One slider on the right of a robot's lift turns a ball screw's push into the movement of a scissor arm. Take as zero the arm's 12 mm pin, at mid-thickness of the arm; the arm is 15 mm thick with a 1 mm bush flange each side. Two guide carriages lie 23 mm below, 12.5 mm inboard, centred 5 and 67 mm behind, each with M4 threads 26 mm square. The screw's axis runs lengthwise 54.5 mm inboard and 3 mm below.

Its nut has a 28 mm body and a 48 x 10 mm flange, which seats 63 mm behind the pin and faces rearward; four M5 screws hold it on a 38 mm circle. A 1.5 mm sensor flag shares the front carriage's two inner screws. Thrust is 1.3 kN in work and 4 kN at peak. Nut and screw must find their own line at assembly. Build 1,000 a year.

Nut, carriages and arm meet this piece at three places and from three directions. I mill it from one block of 6061, 40 mm high; a welded piece would need the same faces machined afterwards.

A 6 mm floor lies on both carriages, with pockets so that their screws can be reached from above and the flag lies flat. The fork is 17.8 mm wide: arm, two flanges and 0.8 mm of play. Its cheeks are 8 mm thick, so 4 kN on the pin gives 4,000/(2 × 12 × 8) = 21 MPa.

The nut's housing is a full-height web 30 mm long. Thrust bends it sideways, and it is weakest where a carriage screw's pocket cuts into it, 29 mm from the screw's axis: 4 kN × 29 mm = 116 Nm on about 3,500 mm³ is 33 MPa. The nut's bore is 28.5 mm, half a millimetre over its body, so the nut settles on the screw's line before its screws are tightened.

CAD program (CadQuery, mm):

```python
"""Right slider, drawn as the left one and mirrored.
X points forward from the pin, Y to the left from the robot's middle, Z up from the carriages' top faces: the brief's zero lies at (0, -159.5, 23).
GUIDE_Z, PIVOT_Z, SCREW_Z and SLIDER_Z are heights above the ground."""

import math
import cadquery as cq

SIDES = (-1, 1)
PITCH = {3: 0.5, 4: 0.7, 5: 0.8, 6: 1, 8: 1.25, 10: 1}  # ISO 261: coarse, and M10 fine
CLEAR = {3: 3.4, 4: 4.5, 5: 5.5, 6: 6.6, 8: 9}  # ISO 273 medium
LEAD_IN = 0.5
GUIDE_Y = 147
GUIDE_Z = 118
LINK_T = 15
PIVOT_Z = 165
INNER_Y = 152
CLEVIS_PIN_D = 12
END_PLAY = 0.4
CHEEK_T, CLEVIS_GAP = 8, LINK_T + 2 + 2 * END_PLAY
CLEVIS_Y, CLEVIS_W = INNER_Y + LINK_T / 2, CLEVIS_GAP + 2 * CHEEK_T
SCREW_Y, SCREW_Z = 105, 162
NUT_D = 28
NUT_FLANGE_D = 48
NUT_FLANGE_T = 10
NUT_PCD = 38
NUT_X, HOUSING_L, HOUSING_HALF = -63, 30, 21  # from the slider's pin
NUT_BORE, NUT_SEAT = NUT_D + 0.5, NUT_FLANGE_D + 1  # the nut is lined up on its screw before it is tightened
CARRIAGE_H, CARRIAGE_W, CARRIAGE_HOLES = 24, 34, 26  # profile rail size 15, low carriage
CARRIAGES_X = (-67, -5)
CARRIAGE_SINK_D = 8.5
SLIDER_Z, SLIDER_H, SLIDER_FLOOR, SLIDER_NOSE = GUIDE_Z + CARRIAGE_H, 40, 6, 20
FORK_R = 16


def grid(dx, dy, x=0, y=0):
    return [(x + i * dx / 2, y + j * dy / 2) for i in SIDES for j in SIDES]


def outline(points):
    """A polygon of (x, y) or (x, y, corner radius)."""
    shape = cq.Sketch().polygon([p[:2] for p in points + points[:1]])
    for x, y, radius in (p for p in points if len(p) == 3):
        shape = shape.vertices(cq.selectors.NearestToPointSelector((x, y, 0))).fillet(radius).reset()
    return shape


SLIDER_HALF, SLIDER_OUTER, SLIDER_TAIL = CARRIAGE_W / 2 + 1, CLEVIS_Y + CLEVIS_W / 2, CARRIAGES_X[0] - SLIDER_NOSE
SLIDER_PLAN = [(NUT_X, SCREW_Y - HOUSING_HALF, 1), (NUT_X + HOUSING_L, SCREW_Y - HOUSING_HALF, 1), (NUT_X + HOUSING_L, GUIDE_Y - SLIDER_HALF, 9), (SLIDER_NOSE, GUIDE_Y - SLIDER_HALF, 2),
               (SLIDER_NOSE, SLIDER_OUTER, 2), (-SLIDER_NOSE, SLIDER_OUTER, 2), (-SLIDER_NOSE, GUIDE_Y + SLIDER_HALF, 9), (SLIDER_TAIL, GUIDE_Y + SLIDER_HALF, 2),
               (SLIDER_TAIL, GUIDE_Y - SLIDER_HALF, 2), (NUT_X, GUIDE_Y - SLIDER_HALF, 9)]
CARRIAGE_SCREWS = [p for x in CARRIAGES_X for p in grid(CARRIAGE_HOLES, CARRIAGE_HOLES, x, GUIDE_Y)]


def make_left_slider():
    slider = cq.Workplane("XY").placeSketch(outline(SLIDER_PLAN)).extrude(SLIDER_H)

    # the fork for the link, and ledges for the inner screws
    floor = cq.Workplane("XY", origin=(0, 0, SLIDER_FLOOR))
    fork = floor.moveTo(0, CLEVIS_Y).rect(-2 * SLIDER_TAIL, CLEVIS_GAP).extrude(SLIDER_H)
    rear = floor.moveTo(NUT_X - HOUSING_L, 0).rect(HOUSING_L, SLIDER_OUTER, centered=False).extrude(SLIDER_H)
    ledge = floor.placeSketch(
        outline([(NUT_X + HOUSING_L, SCREW_Y), (-NUT_X, SCREW_Y), (-NUT_X, CLEVIS_Y - CLEVIS_W / 2), (NUT_X + HOUSING_L, CLEVIS_Y - CLEVIS_W / 2, 8)])
    ).extrude(SLIDER_H)
    slider = slider.cut(fork).cut(rear).cut(ledge)

    # the fork's ears are rounded
    x, z = SLIDER_NOSE - FORK_R, SLIDER_H - FORK_R
    ears = (
        cq.Workplane("XZ")
        .moveTo(x, SLIDER_H)
        .threePointArc((x + FORK_R * math.sqrt(0.5), z + FORK_R * math.sqrt(0.5)), (SLIDER_NOSE, z))
        .lineTo(SLIDER_NOSE + 1, z)
        .lineTo(SLIDER_NOSE + 1, SLIDER_H + 1)
        .lineTo(x, SLIDER_H + 1)
        .close()
        .extrude(-SLIDER_OUTER)
    )
    slider = slider.cut(ears)

    top = cq.Workplane("XY", origin=(0, 0, SLIDER_H))
    pin = cq.Workplane("ZX", origin=(0, SLIDER_OUTER, PIVOT_Z - SLIDER_Z))
    nut = cq.Workplane("ZY", origin=(NUT_X, SCREW_Y, SCREW_Z - SLIDER_Z))
    return (
        slider.copyWorkplane(top)
        .pushPoints(CARRIAGE_SCREWS)
        .cboreHole(CLEAR[4], CARRIAGE_SINK_D, SLIDER_H - SLIDER_FLOOR, SLIDER_H)
        .copyWorkplane(pin)
        .pushPoints([(0, 0)])
        .cskHole(CLEVIS_PIN_D, CLEVIS_PIN_D + 2 * LEAD_IN, 90, CLEVIS_W)
        .copyWorkplane(nut)
        .pushPoints([(0, 0)])
        .cskHole(NUT_BORE, NUT_BORE + 2 * LEAD_IN, 90, HOUSING_L)
        .cut(nut.circle(NUT_SEAT / 2).extrude(NUT_FLANGE_T))
        .copyWorkplane(nut)
        .polarArray(NUT_PCD / 2, 45, 360, 4)
        .hole(5, 12)
        .copyWorkplane(nut)
        .polarArray(NUT_PCD / 2, 45, 360, 4)
        .hole(5 - PITCH[5], 12 + 3 * PITCH[5])
    )


result = make_left_slider().mirror("XZ")
```
